- Closes a toy's hand control, holds its two driving switches and gives access to the battery case.
- Origin: middle of the control's underside; y toward the rear, z up.
- Folded tray: inner faces x ±42 and y −33, wall tops z 45, open at the rear to y 34. Its end walls have 5 mm rivet holes at y 11, z 20.5. Front flaps beside them stop at z 44, y −32 to −12.
- Sprung latch in the tray's floor, 1 thick: slot 15 wide, y 30.9 to 34.1.
- Switches snap into 12.9 × 19.2 openings (x, y) at (±19.5, −7.5) and catch 1 mm below the top face.
- Battery case: x ±33.5, z 7.5 to 42.5, drawn out rearward. Two guide lips, 1.5 thick, lie between its top and the lid. Its slide switch at x 28.7, z 25 stays in reach.
- Loads: 10 N thumb push on each switch (stiffener glued below); 10 N upward from battery padding.
- Printed, packed flat, 50,000 a year.

The switches catch 1 mm below the top face, so the lid is 1 mm chipboard, printed, die-cut and creased in one piece.

Two side flaps, 36 mm long, fold down inside the tray's end walls and stand in the fold at their foot. The thumbs' push goes down through them and through the tray's front flaps, and one rivet in each side flap holds the lid against the padding's upward push. In front a 10 mm flap tucks in behind the wall.

The rear flap is the battery door. A crease serves as its hinge, so there is no extra part. It spans the opening from wall to wall, and at its foot a tongue, 14 mm wide and 2.2 mm long, stands in the latch's slot. A 12 × 18 mm window leaves the slide switch in reach with the door shut.

A notch 21 mm square is cut in the middle of the rear edge and runs 10 mm down into the door, so the hinge is two creases, one on each side of it.

CAD program (FreeCAD, mm):

```python
"""Control lid."""

import math

import FreeCAD as App
import Part
from FreeCAD import Vector

BOARD = 1.0  # chipboard of the control
CHIPBOARD = 1.5  # guide lips between the battery case and the lid
CORNER_R = 2  # corners of tabs and flaps
RIVET_HOLE = 5
BOX_L, BOX_W, BOX_H = 86, 68, 45
NOTCH_L = 21
BOX_RIVET_Y, BOX_RIVET_Z = (-21.5, 11), 20.5
TUCK = 10
LID_FLAP_Y, LID_FLAP_L = (-7, 29), BOX_H - 4 * BOARD
DOOR_NOTCH, DOOR_TONGUE_W, DOOR_TONGUE_L = 10, 14, 2  # the lid folds down over the battery case as a door
KNOB_WINDOW_W, KNOB_WINDOW_H = 12, 18
SWITCH_X, SWITCH_Y = 19.5, -7.5
CUT_L, CUT_W = 19.2, 12.9  # standard cut-out of a 21 x 15 rocker switch
PACK_L = 67
PACK_W = 35
PACK_Z = BOX_H - BOARD - CHIPBOARD - PACK_W / 2
KNOB_X = PACK_L / 2 - 4.8


def setback(angle, t):
    """How far the crease begins before the sharp corner of the outer faces."""
    return 2 * t * math.tan(math.radians(angle / 2))


def prism(corners, t):
    """A board with straight edges, flat on XY."""
    points = [Vector(u, v, 0) for u, v in corners]
    return Part.Face(Part.makePolygon(points + points[:1])).extrude(Vector(0, 0, t))


def crease(plane, a, b, angle, t):
    """Folds the board at its edge a-b, which has the panel on its right. Gives the next panel's plane: origin at a, x along the edge."""
    a, b = Vector(*a), Vector(*b)
    along = b - a
    turn = App.Rotation(Vector(0, 0, 1), math.degrees(math.atan2(along.y, along.x)))
    edge = plane * App.Placement(a, turn)
    length = along.Length
    strip = Part.Face(Part.makePolygon([
        Vector(0, 0, 0), Vector(length, 0, 0), Vector(length, 0, t), Vector(0, 0, t), Vector(0, 0, 0)]))
    centre = Vector(0, 0, 2 * t)
    bend = strip.revolve(centre, Vector(1, 0, 0), angle)
    solids.append(bend.transformed(edge.toMatrix()))
    return edge * App.Placement(Vector(0, 0, 0), App.Rotation(Vector(1, 0, 0), angle), centre)


def panel(plane, corners, t):
    """A flat panel with straight edges."""
    solids.append(prism(corners, t).transformed(plane.toMatrix()))


def flap(plane, length, depth, t, slant=0.0):
    """A flap with rounded free corners, on the plane that a crease gives."""
    board = prism([(0, 0), (length, 0), (length - slant, depth), (slant, depth)], t)
    free = [e for e in board.Edges if e.BoundBox.ZLength > t / 2 and e.CenterOfMass.y > depth / 2]
    solids.append(board.makeFillet(CORNER_R, free).transformed(plane.toMatrix()))


def punch(plane, d, *places):
    """Round holes through the board that lies on plane."""
    for u, v in places:
        hole = Part.makeCylinder(d / 2, 4, Vector(u, v, -2))
        cuts.append(hole.transformed(plane.toMatrix()))


def window(plane, w, h, *places, r=0.3):
    """Rectangular cut-outs through the board that lies on plane."""
    for u, v in places:
        hole = Part.makeBox(w, h, 4, Vector(u - w / 2, v - h / 2, -2))
        hole = hole.makeFillet(r, [e for e in hole.Edges if e.BoundBox.ZLength > 2])
        cuts.append(hole.transformed(plane.toMatrix()))


solids, cuts = [], []
t, back = BOARD, setback(90, BOARD)
top = App.Placement(Vector(0, 0, BOX_H), App.Rotation(Vector(0, 1, 0), 180))  # outer face, z into the box
wide, x, front, rear = BOX_L / 2 - t, BOX_L / 2 - t - back, t - BOX_W / 2, BOX_W / 2 - back
(y0, y1), tuck, notch, half = LID_FLAP_Y, x - 5, NOTCH_L / 2, wide - 0.2

side = [(notch, BOX_W / 2 - NOTCH_L), (notch, rear), (half, rear), (half, rear - 1), (x, y1), (x, y0), (wide, y0 - 4), (wide, front),
        (tuck + 4, front), (tuck, front + back)]
panel(top, side + [(-u, v) for u, v in reversed(side)], t)
window(top, CUT_W, CUT_L, (-SWITCH_X, SWITCH_Y), (SWITCH_X, SWITCH_Y))
flap(crease(top, (tuck, front + back), (-tuck, front + back), 90, t), 2 * tuck, TUCK, t, slant=2)
for a, b in (((-x, y0), (-x, y1)), ((x, y1), (x, y0))):
    wing = crease(top, a, b, 90, t)
    flap(wing, y1 - y0, LID_FLAP_L, t, slant=3)
    punch(wing, RIVET_HOLE, (abs(BOX_RIVET_Y[1] - a[1]), BOX_H - back - BOX_RIVET_Z))

# the door hangs on a crease each side of the notch; its tongue stands in the tray's latch
crease(top, (notch, rear), (half, rear), 90, t)
door, floor, tongue = crease(top, (-half, rear), (-notch, rear), 90, t), BOX_H - back - t, DOOR_TONGUE_W / 2
edge = [(notch, DOOR_NOTCH), (notch, 0), (half, 0), (half, floor - 0.2), (tongue, floor - 0.2), (tongue - 1, floor + DOOR_TONGUE_L)]
panel(door, [(half - u, v) for u, v in edge] + [(half + u, v) for u, v in reversed(edge)], t)
window(door, KNOB_WINDOW_W, KNOB_WINDOW_H, (half - KNOB_X, BOX_H - back - PACK_Z), r=CORNER_R)

lid = solids[0].multiFuse(solids[1:])
for hole in cuts:
    lid = lid.cut(hole)

result = lid.removeSplitter()
Part.show(result)
```
